A quadcopter's left front arm joins the body under a cover, which this part provides. 12,000 are needed a year.

Datum: aircraft centreline x = 0, nose toward -y, arm's top z = 0, mm.

- It stands on the arm. The top plate's underside is at z = 20 and its top at z = 23.
- Two hexagon standoffs, 5 across flats, join arm and plate at (77.3, -108.2) and (85, -94.2).
- The arm runs outboard from there, 29 degrees toward the nose, to the motor at (180, -156). The plate ends 7 mm outboard of the standoffs.
- Propeller blades, 93 mm long, pass 25 mm above the arm.
- Three 2 mm motor wires lie side by side on the middle of the arm and run into the body.
- A radio receiver, 19 by 11 by 3.5, hangs under the plate at (47, -103) and needs air from the front.
- The inboard side is open to the body.
- Outdoor use.

The two standoffs can hold this cover, so it needs no screws. Sleeves 20 mm long slip over them and fill the height between arm and plate. Their bore is 6.25 mm at its narrowest, against 5.8 mm over the hexagon's corners.

Glass-filled nylon, moulded with slides, gives the sleeves, walls and openings in one piece. The walls are 1.8 mm and lean 0.6 degrees so that the part leaves the mould.

Under the plate the fairing is open at the top, since the plate closes it. Outboard of the plate's edge it has its own roof, which starts 0.2 mm below the plate's top and slopes down to 6.5 mm above the arm, well under the blades. A notch at the tip, 7.4 by 2.6 mm, admits the three wires, which are 6.2 mm wide together. An inlet 20.5 mm wide in the front wall feeds air to the receiver.

The part in build123d (millimetres):

```python
"""Left front fairing. Here the arm's top is at z = 19, not 0; x and y are as in the datum."""

import functools
import math
from build123d import *

REST_H = 10
PLATE_T = 3
ARM_T = 6
POST_H = 20
Z_BOTTOM = REST_H
Z_ARM = Z_BOTTOM + PLATE_T
Z_ARM_TOP = Z_ARM + ARM_T
Z_TOP = Z_ARM_TOP + POST_H
Z_DECK = Z_TOP + PLATE_T
WALL = 1.8
DRAFT = 1
BORE_DRAFT = 0.6
SHUT_OFF = 4  # the lean of an edge along which a mould's halves meet
POST_BORE = 6.25
SLEEVE_D = 9
FRONT_MOTOR, FRONT_SWEEP = (180, -156), -29


def on_arm(motor, sweep, s, t):
    c, n = math.cos(math.radians(sweep)), math.sin(math.radians(sweep))
    return (motor[0] + s * c - t * n, motor[1] + s * n + t * c)


front = functools.partial(on_arm, FRONT_MOTOR, FRONT_SWEEP)
FRONT_ARM = Location((*FRONT_MOTOR, 0), (0, 0, FRONT_SWEEP))
FRONT_POSTS = [front(-113, t) for t in (-8, 8)]
CHEST_Y = -113
CHEST = [(25.2, -119.6), (37, CHEST_Y), (73, CHEST_Y)]
FRONT_HALF = 13
FRONT_DECK_END = -106
FRONT_TAPER = [front(-77, -8.1), front(-77, 8.1), front(-108, FRONT_HALF)]
ARMPIT = front(-180.4, FRONT_HALF)
FRONT_NOSE = [(FRONT_DECK_END + 0.2, 12.8, 41.8, 2), (-100, 11.8, 41.8, 3.6), (-89, 10.1, 29.5, 2.4), (-75, 7.8, 25.5, 1.8)]
RECESS = 0.8
WIRE_NOTCH = (7.4, 2.6)
MOUTH_LAND, MOUTH_FLARE = 0.3, (3, 3.5)
INLET = [(43.5, 21.8), (64, 21.8), (64, 30), (43.5, 35.2)]
ON_FLOOR = (Align.CENTER, Align.CENTER, Align.MIN)


def lean(height, angle=DRAFT):
    return abs(height) * math.tan(math.radians(angle))


def rectangle(u0, u1, v0, v1):
    return [(u0, v0), (u1, v0), (u1, v1), (u0, v1)]


def inset(points, by):
    """The polygon with its sides moved inward; by is one distance, or one for each side."""
    by = by if isinstance(by, list) else [by] * len(points)
    sides = list(zip(points, [*points[1:], points[0]]))
    way = math.copysign(1, sum(a[0] * b[1] - a[1] * b[0] for a, b in sides))
    lines = []
    for (a, b), d in zip(sides, by):
        u, v = way * (a[1] - b[1]) / math.dist(a, b), way * (b[0] - a[0]) / math.dist(a, b)
        lines.append((u, v, u * a[0] + v * a[1] + d))
    return [((c * v - w * b) / (a * v - b * u), (a * w - u * c) / (a * v - b * u)) for (a, b, c), (u, v, w) in zip([lines[-1], *lines], lines)]


def outline(points, plane=Plane.XY, radius=0):
    with BuildSketch(plane) as sketch:
        with BuildLine():
            FilletPolyline(*points, radius=radius, close=True) if radius else Polyline(*points, close=True)
        make_face()
    return sketch.sketch


def drafted(points, plane, height, angle=DRAFT, mode=Mode.ADD, radius=0):
    """A prism on the plane that narrows as it leaves it; angle is one draft, or one for each side."""
    far = [lean(height, side) for side in angle] if isinstance(angle, list) else lean(height, angle)
    loft([outline(points, plane, radius), outline(inset(points, far), plane.offset(height), radius and radius - far)], ruled=True, mode=mode)


def pin(at, way, d, length, angle=BORE_DRAFT, mode=Mode.SUBTRACT):
    """A round boss or cored hole, d across at its start, that narrows along its way."""
    with Locations(Plane(at, z_dir=way)):
        Cone(d / 2, d / 2 - lean(length, angle), length, align=ON_FLOOR, mode=mode) if angle else Cylinder(d / 2, length, align=ON_FLOOR, mode=mode)


def level(z):
    return Plane.XY.offset(z)


UP, DOWN = (0, 0, 1), (0, 0, -1)
FRONT_PLAN = [*CHEST, FRONT_TAPER[0], front(-75, -6.1), front(-75, 6.1), *FRONT_TAPER[1:], ARMPIT]


def nose_roof(arm, rows, under=0.0):
    """All that lies below the top plate and a fairing's sloping, chamfered nose."""
    rows = [*rows, (rows[-1][0] + 2, rows[-1][1] - 0.3, rows[-1][2] - 0.5, rows[-1][3])]
    with BuildPart() as roof:
        sections = []
        for (s, half, z, edge), steep in zip(rows, (1, 1.3, 1.3, 1, 1)):
            top, flat = z - under * steep, half - edge - under * 0.4
            sections.append(outline([(-half - 3, 0), (half + 3, 0), (half + 3, top - half - 3 + flat), (flat, top), (-flat, top), (-half - 3, top - half - 3 + flat)], Plane.YZ.offset(s)))
        loft(sections, ruled=True)
        with Locations((rows[0][0], 0, 0)):
            Box(120, 160, Z_TOP, align=(Align.MAX, Align.CENTER, Align.MIN))
    return arm * roof.part


def fairing_body(plan, open_sides, floor, arm, rows, under=0.0, past=0.0):
    """A fairing's outer body, or with under its room, which runs past the sides that are open to the fuselage."""
    with BuildPart() as body:
        drafted(inset(plan, [under] * (len(plan) - open_sides) + [-past] * open_sides), level(floor), Z_DECK - floor, BORE_DRAFT)
        add(nose_roof(arm, rows, under), mode=Mode.INTERSECT)
    return body.part


front_body = functools.partial(fairing_body, FRONT_PLAN, 1, Z_ARM_TOP, FRONT_ARM, FRONT_NOSE)


def nose_details(arm, rows, posts):
    """Sleeves for the standoffs, the flute down the nose, and the notch for the motor wires."""
    for x, y in posts:
        pin((x, y, Z_TOP), DOWN, SLEEVE_D, POST_H, mode=Mode.ADD)
        pin((x, y, Z_ARM_TOP), UP, POST_BORE + 2 * lean(POST_H, BORE_DRAFT), POST_H)
    (s0, _, z0, _), (s1, _, z1, _), (s2, _, z2, _) = rows[1:]
    with BuildPart() as flute:
        drafted([(s0 + 2.5, -4.4), (s2 - 3, -3), (s2 - 3, 3), (s0 + 2.5, 4.4)], level(Z_DECK), -POST_H, radius=1.5)
        add(nose_roof(Location(), rows, RECESS), mode=Mode.SUBTRACT)
    add(arm * flute.part, mode=Mode.SUBTRACT)
    add(wire_notch(arm, rows), mode=Mode.SUBTRACT)


def wire_notch(arm, rows):
    with BuildPart() as notch:
        drafted(rectangle(rows[-1][0] - 3, rows[-1][0] + 1, -WIRE_NOTCH[0] / 2, WIRE_NOTCH[0] / 2), level(Z_ARM_TOP), WIRE_NOTCH[1], 5)
    return arm * notch.part


def front_mouth():
    """A chamfer inside the end of each wall. It grows toward the top, so that the edges of the open side lean."""
    with BuildPart() as mouth:
        sections = []
        for rise in (0, POST_H):
            a, *_, b = inset(FRONT_PLAN, [WALL + lean(rise, BORE_DRAFT)] * (len(FRONT_PLAN) - 1) + [MOUTH_LAND + lean(rise, SHUT_OFF)])
            sections.append(outline([a, b, (b[0] - MOUTH_FLARE[0], b[1] + MOUTH_FLARE[1]), (a[0] - MOUTH_FLARE[0], a[1] - MOUTH_FLARE[1])], level(Z_ARM_TOP + rise)))
        loft(sections, ruled=True)
    return mouth.part


@functools.cache
def make_left_front_fairing():
    with BuildPart() as fairing:
        add(front_body())
        add([front_body(WALL, 2), front_mouth()], mode=Mode.SUBTRACT)
        nose_details(FRONT_ARM, FRONT_NOSE, FRONT_POSTS)
        drafted(INLET, Plane.XZ.offset(-CHEST_Y), -WALL - 0.6, 30, Mode.SUBTRACT, radius=3.2)
    return fairing.part


result = make_left_front_fairing()
```
